Four of these levers, 80,000 a year, pull the dome of a pool robot down on its tub by means of a wire loop, and are worked by one finger in wet, sunny conditions. Taking the lever's pin as datum (2.5 mm across, 28 long, running in a bracket 21.4 mm wide), the wall lies 6 mm behind it, and the loop's pivot is 13 mm below and 2.8 mm nearer the wall, so that its upward pull of 85 N holds the lever shut. The loop is 2.5 mm wire whose ends turn inward from 17 to 8.5 mm either side of the middle; the lever must swing out 94 degrees, in a recess 45 mm wide that ends 44 mm below the pin.

The loop's pull keeps the lever shut, so the finger has to overcome 85 × 2.8 = 238 N mm. With the tip 38 mm below the pin, that takes about 6 N.

The lever is a 29 mm wide channel in ASA with 2.2 mm walls, thickened to about 3.4 mm at the cheeks that carry pin and loop. The pin holes are hexagonal and slightly undersize, so their flats grip the pin while it turns in the bracket. The loop's holes flare outward to clear the bend in the wire. That leaves about 1.5 mm of straight bearing: 42.5 N on 2.5 × 1.5 mm is 11 MPa.

A rib across the channel rests on the wall when the lever is shut. Below it the tip is cut back by 3.5 mm so a fingertip gets under, and a shallow dent in front takes the thumb. The cheeks are relieved behind the pin to swing clear. Side slides form the holes.

CAD program (build123d, mm):

```python
"""Latch lever."""

import math
from functools import cache
from build123d import *

PRESS = 0.14  # of a steel rod on the flats of its hole
BOTH = (-1, 1)
RECESS_D = 5
LEVER_W, LEVER_L, LEVER_WALL, LEVER_FRONT = 29, 44, 2.2, -4
LEVER_PIN, LEVER_PIN_D = (-1, -6), 2.5  # depth and height from the seam, and size
LOOP_PIVOT = (1.8, -19)  # behind the lever's pin, so the shut latch is past centre
LOOP_WIRE = 2.5
LEVER_CHEEK, LEVER_RIB_Z, LEVER_UNDERCUT = 3.5, -32, 3.5  # the tip is cut back underneath for a fingertip


def slope(angle):
    return math.tan(math.radians(angle))


def turned(*profile, at=Plane.XY):
    """A profile of (radius, height) points, revolved."""
    with BuildPart() as part:
        with BuildSketch(Plane.XZ):
            Polygon(*profile, align=None)
        revolve(axis=Axis.Z)
    return at.location * part.part


def crush_hole(origin, way, d, length):
    """A hexagon hole for a rod: its flats are crushed and grip it."""
    with BuildPart() as hole:
        with BuildSketch(Plane(origin, z_dir=way)):
            RegularPolygon((d - PRESS) / 2, 6, major_radius=False)
        extrude(amount=length)
    return hole.part.solid()


LEVER_FACE = Plane((0, LEVER_FRONT, LEVER_PIN[1]), z_dir=(0, -1, -slope(4)))


def lever_block(inset):
    """The lever's outline, or one so far inside it, from the wall out to its leaning face."""
    half, low, high = LEVER_W / 2 - inset, 8 - LEVER_L + inset / 2, LEVER_PIN[1] + 3.4 + 2 * inset
    with BuildPart() as block:
        with BuildSketch(Plane.XZ.offset(0.05 - RECESS_D - inset)):
            with BuildLine():
                ThreePointArc((-half, low), (0, inset - LEVER_L), (half, low))
                Polyline((half, low), (half, high), (-half, high), (-half, low))
            make_face()
        extrude(amount=14, taper=1)
        split(bisect_by=LEVER_FACE, keep=Keep.BOTTOM)
    return block.part


def lever_channel():
    """The room in the lever. It is open to the front beside the pin, narrows at the cheeks that carry pin and loop, and is crossed by the rib that the shut lever rests on."""
    top = LEVER_PIN[1] - 3
    with BuildPart() as channel:
        add(lever_block(LEVER_WALL))
        with BuildSketch(Plane.YZ):
            Polygon((-9, top), *[(LEVER_FRONT + LEVER_WALL + (LEVER_PIN[1] - z) * slope(4), z) for z in (top, -50)], (-9, -50), align=None)
        extrude(amount=LEVER_W, both=True, mode=Mode.SUBTRACT)
        with BuildSketch(Plane.XZ.offset(-RECESS_D - 3)):
            with Locations(*[(s * LEVER_W / 2, LOOP_PIVOT[1] + 11) for s in BOTH]):
                Rectangle(2 * LEVER_CHEEK - 0.4, 29)
            with Locations((0, LEVER_RIB_Z)):
                Rectangle(LEVER_W, 1.2)
        extrude(amount=14, taper=-1, mode=Mode.SUBTRACT)
    return channel.part


def lever_relief():
    """The cheeks are cut back to swing clear of the wall, and the tip to let a finger under it."""
    y, z = LEVER_PIN
    with BuildPart() as relief:
        with BuildSketch(Plane.YZ):
            Polygon((y + 2, z + 4), (y + 3.6, z + 1), (RECESS_D, z - 8), (RECESS_D, z + 4), align=None)
            lip, heel = RECESS_D - LEVER_UNDERCUT, LEVER_RIB_Z - 1.5
            Polygon((RECESS_D, heel), (lip, heel - 3), (lip, -LEVER_L - 1), (RECESS_D, -LEVER_L - 1), align=None)
        extrude(amount=LEVER_W, both=True)
    return relief.part


def lever_holes(side):
    """The holes in one cheek: for the pin, and flared for the bend of the loop."""
    r, out = LOOP_WIRE / 2 + 0.125, LEVER_W / 2
    flared = turned((0, 9), (r, 9), (r, out - 1.9), (r + 0.95, out), (r + 0.95, 40), (0, 40), at=Plane((0, *LOOP_PIVOT), z_dir=(side, 0, 0)))
    return [crush_hole((9 * side, *LEVER_PIN), (side, 0, 0), LEVER_PIN_D, 31), flared]


@cache
def make_latch_lever():
    with BuildPart() as lever:
        add(lever_block(0))
        fillet(lever.faces().sort_by(Axis.Y)[0].edges().sort_by(Axis.Z)[:-1], 1.2)
        add(lever_channel(), mode=Mode.SUBTRACT)
        add(lever_relief(), mode=Mode.SUBTRACT)
        with Locations(LEVER_FACE.origin + Vector(0, 28 * slope(4), -28) + LEVER_FACE.z_dir * 34.3):  # thumb dent
            Sphere(35, mode=Mode.SUBTRACT)
        add([hole for side in BOTH for hole in lever_holes(side)], mode=Mode.SUBTRACT)
    return lever.part


result = make_latch_lever()
```
